We need 4,000 a year of a small anchor for the lower corners of a robot's rear door. The door is plastic, hooks in at its top, and is pulled tight at each lower corner by an M4 x 10 screw that a technician drives level from behind.

Datum: the point on the steel floor plate straight below the screw, in the plane where the door's screw seat ends. The screw lies 18 above the plate. Its seat is 14 across and 3 thick, and must bear on your part in that plane. The plate has two M5 threads in line, 12 and 25 forward of the plane. Somebody tugging at the door puts 50 N on each anchor, rearward. The door comes off at every battery change, so the thread has to last.

The door pulls level while the floor's threads point up, so the lug is an angle of 2 mm galvanised steel, laser-cut and bent.

Its upright face ends in the seat plane and its foot runs 32 mm forward, with 5.5 mm holes at 12 and 25 mm. Two screws in line also stop it from turning. It is 20 mm wide, more than the 14 mm seat, and 28 mm high, so there is metal all round the screw.

Two millimetres hold under three turns of an M4 thread, too few for a screw that is opened often. The face therefore has a 5.4 mm hole for a self-clinching steel nut, pressed in from the front so that the door's pull draws it into the sheet.

At 50 N the bend sees 50 x 17 N mm on 20 x 2 mm, or 64 MPa, which this steel takes easily.

CAD program (FreeCAD, mm):

```python
"""Door lug."""

import FreeCAD as App
import Part
from FreeCAD import Vector

PLATE_T = 5
SHEET_T = 2
CLEAR = {3: 3.4, 4: 4.5, 5: 5.5, 6: 6.6}
CLINCH_HOLE = 5.4
PLATE_Z = 67
PLATE_TOP = PLATE_Z + PLATE_T
DOOR_SCREWS = [(-99, 90), (99, 90)]
LUG_W, LUG_H, LUG_FOOT, LUG_SCREWS = 20, 28, 32, [(0, -12), (0, -25)]


def bore(mouth, way, d, depth):
    return Part.makeCylinder(d / 2, depth, mouth, way)


def fillet_bend(shape, y, z, radius):
    """Round the edge that runs across the strip at this y and z."""
    edges = [e for e in shape.Edges if e.CenterOfMass.distanceToPoint(Vector(0, y, z)) < 1e-4]
    return shape.makeFillet(radius, edges)


foot = Part.makeBox(LUG_W, LUG_FOOT, SHEET_T, Vector(-LUG_W / 2, -LUG_FOOT, 0))
wall = Part.makeBox(LUG_W, SHEET_T, LUG_H, Vector(-LUG_W / 2, -SHEET_T, 0))
lug = foot.fuse(wall).removeSplitter().Solids[0]

# bent with an inside radius of one thickness
lug = fillet_bend(lug, -SHEET_T, SHEET_T, SHEET_T)
lug = fillet_bend(lug, 0, 0, 2 * SHEET_T)

corners = [
    e for e in lug.Edges
    if abs(e.CenterOfMass.z - LUG_H) < 1e-4 and abs(abs(e.CenterOfMass.x) - LUG_W / 2) < 1e-4
]
lug = lug.makeFillet(4, corners)

cutters = [bore(Vector(x, y, -SHEET_T), Vector(0, 0, 1), CLEAR[5], 3 * SHEET_T) for x, y in LUG_SCREWS]
cutters.append(
    bore(Vector(0, SHEET_T, DOOR_SCREWS[0][1] - PLATE_TOP), Vector(0, -1, 0), CLINCH_HOLE, 3 * SHEET_T)
)
lug = lug.cut(cutters)

result = lug
Part.show(result)
```
